Above a robot's lift nut, this part holds the nut's bearing down, ends the tool shaft's downward travel and fills the opening in the cover. From the bearing flange's upper face (z 0, 64 mm across): the bearing's ring is 48 mm and rises to 15; inside it a rotating sleeve, 32 mm, rises to 24; six M4 screws on a 56 mm circle pass the 6 mm flange into threads below. The shaft is 16 mm, with lengthwise grooves 0.7 mm deep. A collar on it, 34 mm across, comes down to z 54 at the end of its overtravel and must meet a rubber ring, 32 mm across and 10 thick, with up to 530 N. The cover's opening is 41 mm wide and ends at z 95. Indoors, IP40; 400 a year.

All three jobs are round and on one axis, so one piece is turned from 6061 bar in two chuckings.

The foot is 64 mm across, like the flange, and 21 high. Its bore clears the bearing ring by 0.1 mm all round and 1 mm above, so the foot presses on the flange alone. Six M4 clearance holes run through it.

A 40 mm tube rises to z 93 and leaves 0.5 mm to the cover's opening, under the 1 mm that IP40 allows. Inside, a 34 mm room clears the rotating sleeve by 1 mm. A web 5 mm thick has its top at z 44, so that the 10 mm rubber ring ends exactly at 54. At 530 N its shear is 530 / (π × 34 × 5) = 1 MPa, and the push runs down into the flange, not into the screws. The well above is 36 mm, 1 mm round the collar. The web's 18 mm hole leaves 1 mm round the shaft but 1.7 mm at its grooves, which falls short of IP40. So a firm felt ring, 34 mm across, 5 thick and with a 16 mm hole, is glued to the web's underside before the sleeve goes over the shaft: it touches the shaft and leaves only the grooves' own 0.7 mm. The 34 mm room centres it; a ring of 33 mm could sit 0.5 mm off and open 1.2 mm at a groove. It reaches down to z 34, 10 mm above the rotating sleeve. Like the rubber ring it is a separate piece, and the program draws the sleeve alone.

CAD program (build123d, mm):

```python
"""Stop sleeve. Clamps the screw nut's flange, closes the cover's boss and stops the top collar."""

import math
from build123d import *

STROKE = 150
LEAD_IN = 0.5  # chamfer on seats and spigots
CLEAR = {3: 3.4, 4: 4.5, 5: 5.5, 6: 6.6, 8: 9}
QUILL_TIP = 87
QUILL_L = 367
NUT_RING_D = 48
NUT_FLANGE_D = 64
NUT_PCD = 56
NUT_BOLTS = 6
SCREW_Z = 236
SCREW_RING_L = 15
COLLAR_H = 9
SLEEVE_FOOT, SLEEVE_D, SLEEVE_L, SLEEVE_WELL, SLEEVE_WEB, SLEEVE_ROOM, QUILL_HOLE = 21, 40, 93, 36, 5, 34, 18  # the room centres a felt ring, 34 x 16 x 5, glued under the web
SLEEVE_PLAY = 0.1
BUMPER_T = 10
OVERTRAVEL = 5
SLEEVE_FLOOR = QUILL_TIP + QUILL_L - COLLAR_H - STROKE - OVERTRAVEL - BUMPER_T - SCREW_Z
HANGING = (Align.CENTER, Align.CENTER, Align.MAX)


def ring(pcd, count, start=0, x=0):
    """The points of a bolt circle."""
    turns = [math.radians(start + 360 * k / count) for k in range(count)]
    return [(x + pcd / 2 * math.cos(t), pcd / 2 * math.sin(t)) for t in turns]


def on(plane, points):
    """Places on a face, for holes that go into it."""
    return Locations(*[plane * Pos(*p) for p in points])


def top(z):
    return Plane.XY.offset(z)


def bore(d, depth):
    Cylinder(d / 2, depth, align=HANGING, mode=Mode.SUBTRACT)


def section(points):
    """A half section through (radius, z), for a revolve about Z."""
    with BuildSketch(Plane.XZ) as half:
        Polygon(*points, align=None)
    return half.sketch


foot, tube, seat_r, deep = NUT_FLANGE_D / 2, SLEEVE_D / 2, NUT_RING_D / 2 + SLEEVE_PLAY, SCREW_RING_L + 1
with BuildPart() as sleeve:
    revolve(section([(seat_r + LEAD_IN, 0), (foot - LEAD_IN, 0), (foot, LEAD_IN), (foot, SLEEVE_FOOT - LEAD_IN), (foot - LEAD_IN, SLEEVE_FOOT), (tube, SLEEVE_FOOT),
                     (tube, SLEEVE_L - LEAD_IN), (tube - LEAD_IN, SLEEVE_L), (SLEEVE_WELL / 2 + LEAD_IN, SLEEVE_L), (SLEEVE_WELL / 2, SLEEVE_L - LEAD_IN),
                     (SLEEVE_WELL / 2, SLEEVE_FLOOR), (QUILL_HOLE / 2, SLEEVE_FLOOR), (QUILL_HOLE / 2, SLEEVE_FLOOR - SLEEVE_WEB), (SLEEVE_ROOM / 2, SLEEVE_FLOOR - SLEEVE_WEB),
                     (SLEEVE_ROOM / 2, deep), (seat_r, deep), (seat_r, LEAD_IN)]), Axis.Z)
    with on(top(SLEEVE_FOOT), ring(NUT_PCD, NUT_BOLTS)):
        bore(CLEAR[4], SLEEVE_FOOT)

result = sleeve.part
```
